Please design the compound gear that takes the drive from a servo's motor pinion to the next wheel. It turns at 9,400 rpm, should run quietly, and passes 2.8 mN·m at stall, greased, in a body that sees damp air.

It runs on a fixed 0.8 mm steel pin. Heights are from the body's joint face. A thrust boss 1.9 mm across ends at 0.07 mm, on a pad 3.4 mm across that ends at −0.08 mm; a 0.25 mm thrust washer lies above, with its upper limit at 3.2 mm.

- Driving pinion: brass, 11 teeth, module 0.15, profile shift +0.2, 3.45 mm away, from −0.2 to 0.9 mm. The ratio is 11:35.
- Driven wheel: brass, 22 teeth, module 0.3, shift −0.6, 4.35 mm away, from 2.25 to 2.85 mm. The ratio is 7:22.

We build 30,000 servos a year with one each.

At 9,400 rpm between two brass gears, noise matters more than strength, so wheel and pinion are one PA6 moulding. A mould also makes the module 0.15 teeth without a fine hob.

The load is still real for nylon. I widen the wheel by letting rim and teeth reach 0.15 mm behind its hub. A recess 3.7 mm across keeps that rim clear of the boss and its pad, and 0.9 mm of tooth is in mesh. The pinion's seven teeth are shifted outward by 0.6 of the module, clear of undercut, and end in a 0.2 mm chamfer that leads them into the brass wheel.

The bore is 0.84 mm on the 0.8 mm pin. That play covers the mould's tolerance and a film of grease; in damp air the free bore opens as the nylon swells. The swelling takes up backlash instead: at 1% the wheel's pitch radius grows by 0.026 mm, which costs about 0.02 of the 0.045 mm at the motor pinion. Root stress at stall is estimated at about 40 MPa, close to the strength of damp nylon, so a stall test has to confirm it.

CAD program (build123d, mm):

```python
"""First gear. The fastest compound gear carries 3 mN m at most: wheel and pinion are one moulding, which runs quietly between metal neighbours.

Z = 0 is the back of the hub, 0.15 mm above the body's joint face.
"""

import math
from build123d import *

MESHES = [(0.15, 11, 35), (0.3, 7, 22), (0.3, 7, 22), (0.3, 7, 22), (0.3, 7, 23)]
SHIFTS = [0.2, 0.6, 0.6, 0.6, 0.6]  # pinions are shifted out, clear of undercut, and wheels in; the first the least, which leaves the nylon wheel stout teeth
PINION_ADDENDA, WHEEL_ADDENDA = [1.1, 0.82, 0.82, 0.82, 0.82], [0.9, 1, 1, 1, 0.95]
DEDENDA = [1.4, 1.25, 1.25, 1.25, 1.25]
BACKLASH = [0.045, 0.045, 0.045, 0.03, 0.04]  # all of it comes off the wheel; the last two meshes, which set the output's play, have the least
CENTRES = [module * (pinion + wheel) / 2 for module, pinion, wheel in MESHES]
PINION_R = [module * (pinion / 2 + addendum + shift) for (module, pinion, _), addendum, shift in zip(MESHES, PINION_ADDENDA, SHIFTS)]
WHEEL_R = [module * (wheel / 2 + addendum - shift) for (module, _, wheel), addendum, shift in zip(MESHES, WHEEL_ADDENDA, SHIFTS)]
A_X = CENTRES[4]  # pin of the fourth gear
B_X = A_X + CENTRES[3]  # pin of the first and third gears
C_X = B_X + CENTRES[2]  # pin of the second gear
GEARS = [(B_X, 0.15, 2.9, 0.8), (C_X, 2.25, 6.25, 0.6), (B_X, 6.15, 3.2, 1), (A_X, 4.7, -0.3, 1.4)]
TIP_ROOM = 0.15
TOOTH_END_H = 0.2  # height of the chamfer that leads a pinion into mesh
WHEEL_SEAT_D = 2.4
WHEEL_LEAD_IN = 0.1
PINS = {A_X: 1, B_X: 0.8, C_X: 0.8}  # diameters
NYLON_PLAY = 0.04  # of the moulded first gear on its pin; it covers the mould's tolerance and a film of grease
SKIRT_H = 0.15  # the nylon wheel's rim and teeth reach back round the thrust boss, for a wider face
PIN_PLAY = 0.02
PIN_LEAD_IN = 0.15
DECK_PAD_D = 3.4
LEAD_IN = 0.3
UP = (Align.CENTER, Align.CENTER, Align.MIN)


def polar(radius, degrees):
    return radius * math.cos(math.radians(degrees)), radius * math.sin(math.radians(degrees))


def disc(d, x=0, y=0):
    with BuildSketch() as outline:
        with Locations((x, y)):
            Circle(d / 2)
    return outline.sketch


def teeth(module, count, shift, root, tip, backlash=0):
    """A 20 degree involute gear with one tooth on +X and fully round roots."""
    pressure = math.radians(20)
    pitch = module * count / 2
    base = pitch * math.cos(pressure)
    thickness = module * (math.pi / 2 + 2 * shift * math.tan(pressure)) - backlash
    foot, step = max(root + module / 5, base), 360 / count

    def half(radius):
        angle = math.acos(min(base / radius, 1))
        return math.degrees(thickness / (2 * pitch) + math.tan(pressure) - pressure - math.tan(angle) + angle)

    # A flank that starts on the base circle bends sharply there, and takes two arcs
    arcs = [[foot + share * (tip - foot) for share in shares] for shares in ([(0, 0.1, 0.3), (0.3, 0.65, 1)] if foot == base else [(0, 0.5, 1)])]
    with BuildSketch() as outline:
        with BuildLine():
            for a in (k * step for k in range(count)):
                for radii in arcs:
                    ThreePointArc(*(polar(r, a - half(r)) for r in radii))
                    ThreePointArc(*(polar(r, a + half(r)) for r in radii))
                Line(polar(tip, a - half(tip)), polar(tip, a + half(tip)))
                ThreePointArc(polar(foot, a + half(foot)), polar(root, a + step / 2), polar(foot, a + step - half(foot)))
        make_face()
    return outline.sketch


def pinion(mesh):
    module, count, _ = MESHES[mesh]
    return teeth(module, count, SHIFTS[mesh], module * (count / 2 + SHIFTS[mesh] - DEDENDA[mesh]), PINION_R[mesh])


def wheel(mesh):
    module, _, count = MESHES[mesh]
    return teeth(module, count, -SHIFTS[mesh], module * (count / 2 - SHIFTS[mesh] - DEDENDA[mesh]), WHEEL_R[mesh], BACKLASH[mesh])


def prism(sketch, start, end, mode=Mode.ADD, taper=0, blend=0):
    """Extrudes a sketch from Z = start to Z = end; with a taper it narrows on the way, and a blend rounds its far edges."""
    pull = (0, 0, math.copysign(1, end - start))
    with BuildPart() as body:
        extrude(Plane.XY.offset(start) * sketch, amount=abs(end - start), dir=pull)
        if taper:
            draft(body.faces().filter_by(Plane.XY, reverse=True), Plane((0, 0, start), z_dir=pull), taper)
        if blend:
            fillet(edges_at(body, end), blend)
    add(body.part, mode=mode)


def seat(d, places, mouth, floor, lead_in=LEAD_IN):
    """Round seats from Z = mouth to Z = floor, each with a lead-in."""
    for x, y in places:
        with Locations(Pos(x, y, mouth) * Rot(180 * (floor < mouth), 0, 0)):
            Cylinder(d / 2, abs(floor - mouth), align=UP, mode=Mode.SUBTRACT)
            Cone(d / 2 + lead_in, d / 2, lead_in, align=UP, mode=Mode.SUBTRACT)


def edges_at(part, z):
    return part.edges().filter_by(lambda e: abs(e.bounding_box().min.Z - z) + abs(e.bounding_box().max.Z - z) < 1e-3)


def pinion_length(stage):
    _, back, end, _ = GEARS[stage]
    return abs(end - back)


def bore_mouth(stage):
    """Z of the end of a compound gear that meets its pin first, and of the other end."""
    _, back, end, _ = GEARS[stage]
    return (0, end - back) if end > back else (back - end, 0)


def pinion_outline(stage):
    """(radius, Z) along a pinion's blank: the wheel's seat, the shoulder, the tips, and the chamfer that leads them into mesh."""
    seat_r, tip_r, width, length = WHEEL_SEAT_D / 2, PINION_R[stage + 1], GEARS[stage][3], pinion_length(stage)
    return [(seat_r - WHEEL_LEAD_IN, 0), (seat_r, WHEEL_LEAD_IN), (seat_r, width), (tip_r, width), (tip_r, length - TOOTH_END_H), (tip_r - TOOTH_END_H, length)]


def stage_pinion(stage, play=PIN_PLAY):
    """The pinion of a compound gear, with the end that carries the wheel on Z = 0."""
    length = pinion_length(stage)
    with BuildPart() as gear:
        with BuildSketch(Plane.XZ):
            Polygon((0, 0), *pinion_outline(stage), (0, length), align=None)
        revolve(axis=Axis.Z)
        extrude(pinion(stage + 1), amount=length, mode=Mode.INTERSECT)
        seat(PINS[GEARS[stage][0]] + play, [(0, 0)], *bore_mouth(stage), PIN_LEAD_IN)
    return gear.part


with BuildPart() as gear:
    prism(wheel(0), -SKIRT_H, GEARS[0][3])
    prism(disc(DECK_PAD_D + 2 * TIP_ROOM), 0, -SKIRT_H, Mode.SUBTRACT)
    add(stage_pinion(0, NYLON_PLAY))
    seat(PINS[B_X] + NYLON_PLAY, [(0, 0)], *bore_mouth(0), PIN_LEAD_IN)

result = gear.part
```
